We need the dark "windscreen" for the top of a toy quadcopter's body. It hides an oval window, 12 x 15 mm at y = -21.5, but a status light below must still show through.

Datum: body centre, nose toward -y, z up from the floor. The shell has a shield-shaped seat, sunk 0.8 mm below the body's surface. Its front tip is at y = -37, its rear corners are at x = ±13.5, y = 9, and a curved notch in the rear edge runs forward to y = -8; the seat is 0.1 mm larger than that all round. A rim 1 mm wide runs round the seat and stands 0.35 mm proud of the body's surface. The body's crest rises from z = 28.5 at y = -37 to 38.5 at y = 8. Two 1.8 mm holes on the centre line, at y = -32 and -11.5, go through the 1 mm wall under the seat. The canopy is cemented in and carries no load but knocks in crashes. 100,000 a year.

A status light has to show through a dark piece, so the material must be a tinted transparent one. I choose polycarbonate, which also takes knocks without cracking, and mould it.

The outline follows the seat with the 0.1 mm gap. The piece is 1.1 mm thick: its underside lies 0.05 mm above the seat for the cement, and its top stands 0.35 mm proud of the body's surface, flush with the rim round the seat. Both faces follow the body's curve, so the thickness stays even and the light is not distorted by thick spots.

Two 1.6 mm pegs locate it while the cement sets. They reach about 1.4 mm past the wall into the body. That gives the mould a hidden place to feed the plastic, at the end of the front peg, and leaves no gate mark on the visible face.

The part in CadQuery (millimetres):

```python
"""Canopy."""

import math
import cadquery as cq

DRAFT = 1
BOSS_DRAFT = 0.6
SEAM = 22.5  # where the shells meet
NOSE_ROUND, TAIL_ROUND = 7, 4.5
FUSELAGE = [(-48, 5, 24.5, 13.5), (-37, 11, 28.5, 12), (-25, 15, 32.5, 11), (-10, 17.5, 36, 11), (8, 18.5, 38.5, 11), (22, 17.5, 38.5, 11), (35, 15.5, 36.5, 12.5), (48, 11, 33, 16)]
FUSELAGE_FULL = 2.5
CANOPY_EDGE = [(13.5, 9), (13.3, -3), (11.8, -16), (8.8, -27.5), (4.5, -35), (0, -37)]
CANOPY_NOTCH = [(12.7, 9), (9, 1), (5, -5.5), (0, -8)]
SUNK = 0.8
CANOPY_PROUD = 0.35
CANOPY_PEGS, CANOPY_PEG_D, CANOPY_PEG_DEPTH = [(0, -32), (0, -11.5)], 1.6, 3.2


def pin(x, y, z0, z1, d, draft=BOSS_DRAFT):
    """A round post that is d across at z0 and narrows toward z1."""
    high = abs(z1 - z0)
    return cq.Solid.makeCone(d / 2, d / 2 - high * math.tan(math.radians(draft)), high, cq.Vector(x, y, z0), cq.Vector(0, 0, z1 - z0))


def arch(a, b, top, wall, full):
    """Half a section, standing on the seam between the plan points a and b. full: 2 is an ellipse, 3 nearly square."""
    base = SEAM - (0.5 + wall / 2)
    a, b, rise = cq.Vector(*a, base), cq.Vector(*b, base), cq.Vector(0, 0, top - base)
    middle = (a + b) * 0.5
    lean = [(middle - foot).normalized() * min(rise.Length * math.tan(math.radians(2 * DRAFT)), (middle - foot).Length / 4) for foot in (a, b)]
    points = []
    for k in range(13):
        out, up = abs(math.cos(k * math.pi / 12)), abs(math.sin(k * math.pi / 12))
        size = (out ** full + up ** full) ** (-1 / full)
        points.append(middle + ((a, b)[k > 6] - middle + lean[k > 6] * (up * size)) * (out * size) + rise * (up * size))
    ways = [(rise + lean[0]) * (math.pi / 12), (rise + lean[1]) * (-math.pi / 12)]
    curve = cq.Edge.makeSpline(points, tangents=ways, parameters=list(range(13)), scale=False)
    return cq.Wire.assembleEdges([curve, cq.Edge.makeLine(b, a)])


def fuselage_at(y, column):
    """A column of FUSELAGE, on a smooth curve between its rows."""
    ys, values, last = [r[0] for r in FUSELAGE], [r[column] for r in FUSELAGE], len(FUSELAGE) - 1
    k = max(i for i in range(last) if ys[i] <= y or i == 0)
    slope = lambda i: (values[min(i + 1, last)] - values[max(i - 1, 0)]) / (ys[min(i + 1, last)] - ys[max(i - 1, 0)])
    step = ys[k + 1] - ys[k]
    t = (y - ys[k]) / step
    return (1 + 2 * t) * (1 - t) ** 2 * values[k] + t * (1 - t) ** 2 * step * slope(k) + t * t * (3 - 2 * t) * values[k + 1] + t * t * (t - 1) * step * slope(k + 1)


def fuselage(wall=0):
    """The upper half of the fuselage, made smaller by wall."""
    turns = [math.radians(a) for a in (8, 24, 40, 57, 73, 90)]
    front, rear = FUSELAGE[0][0] + NOSE_ROUND, FUSELAGE[-1][0] - TAIL_ROUND
    stations = [(front - (NOSE_ROUND - wall) * math.cos(t), math.sin(t)) for t in turns]
    stations += [(front + (rear - front) * (k / 16 - math.sin(k * math.pi / 8) / 14), 1) for k in range(1, 16)]
    stations += [(rear + (TAIL_ROUND - wall) * math.cos(t), math.sin(t)) for t in turns[::-1]]
    sections = []
    for y, share in stations:
        inset = lambda c: wall * math.hypot(1, fuselage_at(y + 0.5, c) - fuselage_at(y - 0.5, c))
        half, high = (fuselage_at(y, 1) - inset(1)) * share, (fuselage_at(y, 2) - SEAM - inset(2)) * share
        sections.append(arch((half, y), (-half, y), SEAM + high, wall, FUSELAGE_FULL))
    return cq.Workplane(obj=cq.Solid.makeLoft(sections))


def beside(half):
    """Evenly spaced points on the smooth curve through half an outline and its mirror image."""
    curve = cq.Edge.makeSpline([cq.Vector(x, y, 0) for x, y in half + [(-x, y) for x, y in half[-2::-1]]])
    points = [curve.positionAt(k / 16) for k in range(17)]
    return [(p.x, p.y) for p in points]


def canopy_outline():
    """The shield in plan."""
    edge, notch = beside(CANOPY_EDGE), beside(CANOPY_NOTCH)
    return (
        cq.Workplane("XY", origin=(0, 0, SEAM + 1))
        .spline(edge)
        .lineTo(*notch[-1])
        .spline(notch[-2::-1], includeCurrent=True)
        .close()
    )


canopy = (
    canopy_outline()
    .extrude(20)
    .intersect(fuselage(-CANOPY_PROUD))
    .cut(fuselage(SUNK - 0.05))
)
for x, y in CANOPY_PEGS:
    top = fuselage_at(y, 2)
    canopy = canopy.union(cq.Workplane(obj=pin(x, y, top - 0.4, top - CANOPY_PEG_DEPTH, CANOPY_PEG_D)))

result = canopy
```
